- Platform of a small robot arm's turret: it joins the drum below, a servo on top and the two upright cheeks that carry the arm.
- Datum: turning axis; x runs to the rear, y across.
- Drum: three M4 socket screws from above, at 26 mm radius, one of them at the rear, the others 120° to each side.
- Servo, shaft down on the axis: case 40.3 × 19.7 mm, from x = 10 to −30.3. Ears rest on top, out to x = −37; M3 screws at x = 13.85 and −34.15, y = ±5. It must be free to centre itself before these are tightened.
- Cheeks: flat inner faces at y = ±28, each held by M4 screws at x = −25 and 5.
- A cable anchor takes an M3 screw at (34, −9).
- A knock on the arm loads the cheeks with 67 N, one up, one down.
- 500 a year.

The cheeks are screwed into this plate's edges, and that sets its thickness. PVC sheet of 10 mm leaves 3 mm above and below an M4 thread. The threads run 10 mm in, and their drilled ends stop 5 mm short of the servo's window.

The outline is routed: straight sides 56 mm apart for the cheeks, a round nose of 42.5 mm radius under the servo's front ear, and a narrower tail out to x = 38 for the cable anchor.

The window is 41 × 20.5 mm, so the case can shift 0.35 mm lengthwise and 0.4 mm sideways until its screws are tight. These go into M3 threads in the plate itself, with no nuts to reach from below.

The drum's screw heads are sunk 5 mm, which leaves 5 mm of plate under them. Edge holes and threads are made in a jig.

The model, in FreeCAD:

```python
"""Deck."""

import math
import FreeCAD as App
import Part
from FreeCAD import Vector

M3_CLEAR = 3.2
M4_CLOSE = 4.1
M4_CBORE = 7.5
TAP_DRILL = {2: 1.6, 2.5: 2.05, 3: 2.5, 4: 3.3}
SERVO_L = 40.3
SERVO_MID = 10 - SERVO_L / 2
EAR_HOLES = [(SERVO_MID + x, y) for x in (24, -24) for y in (-5, 5)]  # 48 x 10, the shaft's end first
WINDOW_L, WINDOW_W, WINDOW_R = 41, 20.5, 1.7  # the case floats 0.35 each way until its ears are screwed down
DRUM_BOLT_R = 26
DRUM_BOLTS = [(DRUM_BOLT_R * math.cos(a), DRUM_BOLT_R * math.sin(a)) for a in map(math.radians, (0, 120, 240))]
DECK_T = 10
DECK_HALF, DECK_NOSE_R, DECK_REAR, DECK_TAIL, DECK_TAIL_HALF = 28, 42.5, 27, 38, 15
DECK_CBORE_DEPTH = 5
CHEEK_SCREW_X, CHEEK_THREAD, CHEEK_DRILLED = (-25, 5), 10, 12.5
ANCHOR_AT = (34, -9)  # the screw of the leads' tie


def outline(*corners):
    """A polygon through (x, y, corner radius)."""
    points = [Vector(x, y, 0) for x, y, radius in corners]
    solid = Part.Face(Part.makePolygon(points + points[:1])).extrude(Vector(0, 0, DECK_T))
    for x, y, radius in corners:
        if radius:
            middle = Vector(x, y, DECK_T / 2)
            solid = solid.makeFillet(radius, [e for e in solid.Edges if e.CenterOfMass.distanceToPoint(middle) < 0.01])
    return solid


def servo_window(turn, ear_hole=M3_CLEAR, longer=0):
    """Window and ear holes for a standard servo (41 x 20.5, holes on 48 x 10); its long end points to turn + 180."""
    length = WINDOW_L + longer
    window = Part.makeBox(length, WINDOW_W, DECK_T, Vector(SERVO_MID - longer / 2 - length / 2, -WINDOW_W / 2, 0))
    window = window.makeFillet(WINDOW_R, [e for e in window.Edges if abs(e.CenterOfMass.z - DECK_T / 2) < 0.01])
    ears = [Part.makeCylinder(ear_hole / 2, DECK_T, Vector(x, y, 0)) for x, y in EAR_HOLES]
    return window.multiFuse(ears).rotated(Vector(0, 0, 0), Vector(0, 0, 1), turn)


deck = outline((-DECK_NOSE_R - 1, -DECK_HALF, 0), (DECK_REAR, -DECK_HALF, 0), (DECK_TAIL, -DECK_TAIL_HALF, 3), (DECK_TAIL, DECK_TAIL_HALF, 3), (DECK_REAR, DECK_HALF, 0), (-DECK_NOSE_R - 1, DECK_HALF, 0))
deck = deck.common(Part.makeCylinder(DECK_NOSE_R, DECK_T))
deck = deck.cut(servo_window(0, 3))  # ear holes tapped M3

for x, y in DRUM_BOLTS:
    deck = deck.cut(Part.makeCylinder(M4_CLOSE / 2, DECK_T, Vector(x, y, 0)))
    deck = deck.cut(Part.makeCylinder(M4_CBORE / 2, DECK_CBORE_DEPTH, Vector(x, y, DECK_T - DECK_CBORE_DEPTH)))
deck = deck.cut(Part.makeCylinder(1.5, DECK_T, Vector(*ANCHOR_AT, 0)))  # M3

for x in CHEEK_SCREW_X:
    for way in (-1, 1):
        start, inward = Vector(x, way * DECK_HALF, DECK_T / 2), Vector(0, -way, 0)
        deck = deck.cut(Part.makeCylinder(2, CHEEK_THREAD, start, inward))  # M4 for the cheeks
        deck = deck.cut(Part.makeCylinder(TAP_DRILL[4] / 2, CHEEK_DRILLED, start, inward))

result = deck
Part.show(result)
```
